Each upright of a serving robot's tray rack is a black metal bar 40 mm wide inside a white cover that is open towards the dishes, and this part closes that open side between the lowest and the middle tray. Measured up from the seal it stands on, the cover's outline is 120 mm wide at the foot and narrows to 52 mm at 210.5 mm, with a 200 mm radius there; the frame of the next tray begins at 225.5 mm. The bar has 3.1 mm pilot holes on its centre line at 16 and 208.5 mm. Two grooves run the length of the same face, 10 mm either side of the centre line, each 6.2 mm wide at the mouth and 6.5 mm deep. The bar should show as a slim dark stripe; the part carries no load, is wiped daily, and must come off with a screwdriver. 400 a year.

Nothing loads this part, so flat sheet is enough: 2 mm white ABS, milled to shape, with no tooling. A laser would melt and brown the edges, and ABS gives off toxic fumes under it. It follows the cover's outline exactly, so the joint reads as one edge. At 224.5 mm high it stays 1 mm below the next tray's frame.

The dark stripe is simply a slot, 170 × 12 mm, through which the black bar shows. It is narrower than the 40 mm bar, so there is always metal behind it and no view into the cover. A 22 mm slot would do that too, but it would lay open 4.1 mm of each groove's mouth, where dirt gathers out of the cloth's reach. At 12 mm the slot shows only the 13.8 mm of flat metal between the grooves. It ends 9 mm short of the screw holes, which leaves sound material there.

Two 4.5 mm holes take 3.9 mm tapping screws with washers. The loose fit lets the plastic grow with warmth, and the washers spread the pressure.

CAD program (build123d, mm):

```python
"""Lower liner."""

from build123d import *

WALL = 2.5  # formed ABS shells
COVER_TOP = 313
LOW_Z = COVER_TOP
LOW_H = 73
LOW_DEEP = 18
MID_Z = 616
TOP_Z = 856
TRAY_H = 30
TRAY_DEEP = 10
FLOORS = (LOW_Z + LOW_H - LOW_DEEP, MID_Z + TRAY_H - TRAY_DEEP, TOP_Z + TRAY_H - TRAY_DEEP)
TRAY_PLATE_T = 3
CORE_SEAL_T = 1.5
CARRIER_H = 17.5
CARRIER_TOPS = (FLOORS[0] - WALL, FLOORS[1] - WALL - TRAY_PLATE_T, FLOORS[2] - WALL)
UPRIGHT_FOOT_W, UPRIGHT_W, UPRIGHT_KNEE_Z, UPRIGHT_KNEE_R = 120, 52, 598, 200  # widths at foot and neck, the knee's height above the floor, and its radius
UPRIGHT_Z = LOW_Z + LOW_H + CORE_SEAL_T
LINER_T = 2
LINER_GAP = 1
LINER_SCREW_IN = 16
LINER_SLOT_L, LINER_SLOT_W = 170, 12  # the black core shows here, only the flat between its grooves
LOWER_LINER_H = CARRIER_TOPS[1] - CARRIER_H - LINER_GAP - UPRIGHT_Z
CLEAR = {3: 3.4, 4: 4.5, 5: 5.5, 6: 6.6, 8: 9, 12: 12.5}  # clearance holes


def outline(points, plane=Plane.XY):
    """A polygon; a third number rounds that corner."""
    with BuildSketch() as sketch:
        Polygon(*[p[:2] for p in points], align=None)
        for p in points:
            if len(p) > 2:
                fillet(sketch.vertices().sort_by_distance((p[0], p[1], 0))[0], p[2])
    face = sketch.face()
    return plane * (face if face.normal_at().Z > 0 else -face)


def upright_outline(inset=0, past=0):
    """The cover's outline: x across, y up from its foot on the seal."""
    foot, neck, knee, top = UPRIGHT_FOOT_W / 2, UPRIGHT_W / 2, UPRIGHT_KNEE_Z - UPRIGHT_Z, TOP_Z - UPRIGHT_Z
    half = [(foot - inset + past * (foot - neck) / knee, -past), (neck - inset, knee, UPRIGHT_KNEE_R + inset), (neck - inset, top + past)]
    return outline([*half, *[(-p[0], *p[1:]) for p in half[::-1]]])


def liner_screws(high):
    return [(0, LINER_SCREW_IN), (0, high - LINER_SCREW_IN)]


with BuildPart() as liner:
    with BuildSketch():
        add(upright_outline())
        Rectangle(2 * UPRIGHT_FOOT_W, 2 * LOWER_LINER_H, mode=Mode.INTERSECT)
        with Locations((0, LOWER_LINER_H / 2)):
            SlotOverall(LINER_SLOT_L, LINER_SLOT_W, rotation=90, mode=Mode.SUBTRACT)
        with Locations(*liner_screws(LOWER_LINER_H)):
            Circle(CLEAR[4] / 2, mode=Mode.SUBTRACT)
    extrude(amount=LINER_T)

result = liner.part
```
